- Job: shuts the lower side of a belt's cover on the sloping face of a beam, and forms the lower lip of the slot through which a carriage is pulled.
- Datum: the beam's left end for lengths, and its lower front edge for distances up the slope. Heights are square to the face.
- The cover runs from 4 to 1162, and moulded ends close it. The beam itself ends at 1096.
- Air pads slide on the face up to 55. Support blocks for the upper cover start at 80.
- A moving blade occupies heights 28 to 30, all along.
- The upper cover begins at height 31.5, 73 up the slope, and leans at 39° to the face.
- The beam has M4 threads 72 up the slope, at 110, 550 and 990.
- Load: a hand on the cover. Needed: 300 a year.

This is a thin lip over a metre long with one section throughout, which suits an extrusion in 6063. It is sawn to 1158 and gets three drilled holes.

The room up the slope is 25, between the air pads and the blocks. The rail uses 58 to 79, so 3 stays free beside the pads and 1 beside the blocks.

A foot 2.5 thick lies flat on the beam, but for the last 66 that run past its right end, and takes the M4 screws in 4.5 holes. From its lower edge a wall rises and then leans at 39°, in line with the upper cover, so the two read as one arch with a slot in it. The wall stops at height 26.5, which is 1.5 below the moving blade.

The foot makes an angle section with the wall, and that keeps the lip straight between screws 440 apart. It is powder-coated.

The part in CadQuery (millimetres):

```python
"""Belt rail, drawn on the beam's face, which rises at 45° from the xy plane; x runs along the beam. x = 0 lies 10 to the left of the beam's left end."""

import math
import cadquery as cq

SLOPE = 45
HOOD_FROM = 14
HOOD_TO = 1172
HOOD_LOW = 58
HOOD_H = 44
HOOD_WALL = 2.5
HOOD_SLOT = (26.5, 31.5)
HOOD_BLOCK_LOW = 80
CLEARANCE = {3: 3.4, 4: 4.5, 5: 5.5, 6: 6.6, 8: 9}


def slope(along, above=0):
    """A point of the beam's section: so far up the front slope from the nose, and above it."""
    a = math.radians(SLOPE)
    return along * math.cos(a) - above * math.sin(a), along * math.sin(a) + above * math.cos(a)


UPHILL = (0, *slope(1))
ON_SLOPE = cq.Plane(origin=(HOOD_FROM, 0, 0), xDir=UPHILL, normal=(1, 0, 0))  # sketches in (along, above)
ON_FLANGE = cq.Plane(origin=(0, *slope(0, HOOD_WALL)), xDir=(1, 0, 0), normal=(0, *slope(0, 1)))
BELT_RAIL_SCREWS = [(x, HOOD_LOW + 14) for x in (120, 560, 1000)]

# The rail is the part of the hood's arch below the slot in which the coupling runs
LENGTH = HOOD_TO - HOOD_FROM
BEND = (HOOD_LOW, 19)
BEND_RADIUS = 8
lean = math.atan2(HOOD_H - 2 - BEND[1], 86 - HOOD_LOW)
inner_bend = (HOOD_LOW + HOOD_WALL, BEND[1] - HOOD_WALL * math.tan((math.pi / 2 - lean) / 2))
lip = HOOD_LOW + (HOOD_SLOT[0] - BEND[1]) / math.tan(lean)

section = [
    (HOOD_LOW, 0),
    (HOOD_BLOCK_LOW - 1, 0),
    (HOOD_BLOCK_LOW - 1, HOOD_WALL),
    (HOOD_LOW + HOOD_WALL, HOOD_WALL),
    inner_bend,
    (lip + HOOD_WALL / math.sin(lean), HOOD_SLOT[0]),
    (lip, HOOD_SLOT[0]),
    BEND,
]


def edge_at(corner):
    """Selects the long edge that runs through a corner of the section."""
    return cq.selectors.NearestToPointSelector(ON_SLOPE.toWorldCoords((*corner, LENGTH / 2)).toTuple())


rail = (
    cq.Workplane(ON_SLOPE)
    .polyline(section)
    .close()
    .extrude(LENGTH)
    .edges(edge_at(BEND))
    .fillet(BEND_RADIUS)
    .edges(edge_at(inner_bend))
    .fillet(BEND_RADIUS - HOOD_WALL)
)

# Screw holes, through the flange only
rail = (
    rail.copyWorkplane(cq.Workplane(ON_FLANGE))
    .pushPoints(BELT_RAIL_SCREWS)
    .hole(CLEARANCE[4], HOOD_WALL)
)

result = rail
```
